This bar carries the two small steering paddles of a helicopter's rotor head, which turns at up to 3,000 rpm. From its middle outwards, alike on both sides, it passes through a ball bearing of 2 mm bore about 18 mm out. Next comes a control arm's collar of 2.05 mm bore, with an M3 set screw at 26 mm, and then a sliding weight that ends at 93 mm. The paddle starts there, and has an M2 thread from 104.5 to 111.5 mm. Bearings, collars and weights all go on over the ends. Both control arms must stand at the same angle and may not slip. Each paddle pulls outwards with about 50 N and lifts with about 1 N at 117 mm. The bar must spring back from light knocks and stand damp. The maker needs 5,000 a year.

Everything has to pass over the ends, so no place on the bar may be thicker than a 2 mm bearing allows. It is spring wire ground to 1.98 mm. The M2 threads are cut, because rolling would raise their crests above the wire. They run over the last 7 mm at each end, and at 220 mm overall the bar stops 1.5 mm short of the end of the paddles' threads.

Two flats, each 4 mm long and 0.19 mm deep, lie under the control arms' set screws. Both are on the same side, so tightening the screws lines the arms up with each other.

The flats are also the weakest place in bending. One newton on a lever of about 93 mm, over a section modulus of 0.67 mm³, gives about 140 MPa, and the paddle's pull adds 17 MPa. Hard-drawn stainless spring steel stays straight at that stress and doesn't rust.

The model, in build123d:

```python
"""Flybar. From one end along z, its flats on +x."""

import math
from build123d import *

CAGE_Y = 21.5
CAGE_BOSS = (8.2, 7)
CAGE_COLLAR, FLYBAR_FLAT = (6, 5), 0.8      # a brass collar in each arm, whose set screw bears on a flat of the flybar
CAGE_SCREW_Y = CAGE_BOSS[1] - CAGE_COLLAR[1] / 2
FLYBAR_D = 1.98
FLYBAR_L = 220
CUT = Mode.SUBTRACT


def outline(corners):
    """A sketch through corners (u, v) or (u, v, radius)."""
    if sum(a[0] * b[1] - a[1] * b[0] for a, b in zip(corners, corners[1:] + corners[:1])) < 0:
        corners = corners[::-1]
    points, turns = [Vector(*c[:2]) for c in corners], []
    for k, (point, corner) in enumerate(zip(points, corners)):
        radius = corner[2] if len(corner) > 2 else 0
        back, on = (points[k - 1] - point).normalized(), (points[(k + 1) % len(points)] - point).normalized()
        half = math.radians(back.get_angle(on) / 2)
        reach = radius / math.tan(half)
        turns.append([point + back * reach, point + (back + on).normalized() * (radius / math.sin(half) - radius), point + on * reach] if radius else [point])
    with BuildSketch() as sketch:
        with BuildLine():
            for turn, following in zip(turns, turns[1:] + turns[:1]):
                if len(turn) > 1:
                    ThreePointArc(*turn)
                if (following[0] - turn[-1]).length > 1e-6:
                    Line(turn[-1], following[0])
        make_face()
    return sketch.sketch


def oblong(u, v, length, width, radius=0):
    return [(u + a * length / 2, v + b * width / 2, radius) for a, b in ((-1, -1), (1, -1), (1, 1), (-1, 1))]


def prism(sketch, low, high, plane=Plane.XY, mode=Mode.ADD):
    extrude(plane.offset(low) * sketch, amount=high - low, dir=plane.z_dir, mode=mode)


def turned(*corners, plane=Plane.XY, mode=Mode.ADD):
    """Revolves corners (r, z) about the plane's normal; (r, z, radius) is reached by an arc, anticlockwise if the radius is positive."""
    with BuildSketch(Plane(plane.origin, plane.x_dir, -plane.y_dir)) as sketch:
        with BuildLine():
            for a, b in zip(corners, corners[1:] + corners[:1]):
                RadiusArc(a[:2], b[:2], -b[2]) if len(b) > 2 else Line(a[:2], b[:2])
        make_face()
    revolve(sketch.sketch, Axis(plane.origin, plane.z_dir), mode=mode)


def tube(bore, d, low, high, edge=0.0):
    """A ring or shaft along z, its outer edges chamfered."""
    rim = [(d / 2 - edge, low), (d / 2, low + edge), (d / 2, high - edge), (d / 2 - edge, high)] if edge else [(d / 2, low), (d / 2, high)]
    turned((bore / 2, low), *rim, (bore / 2, high))


FLYBAR_FLATS = [(middle - 2, middle + 2) for side in (-1, 1) for middle in [FLYBAR_L / 2 + side * (CAGE_Y + CAGE_SCREW_Y)]]

with BuildPart() as bar:
    tube(0, FLYBAR_D, 0, FLYBAR_L, 0.2)
    for low, high in FLYBAR_FLATS:
        prism(outline(oblong(FLYBAR_FLAT + 1, 0, 2, FLYBAR_D)), low, high, mode=CUT)

result = bar.part
```
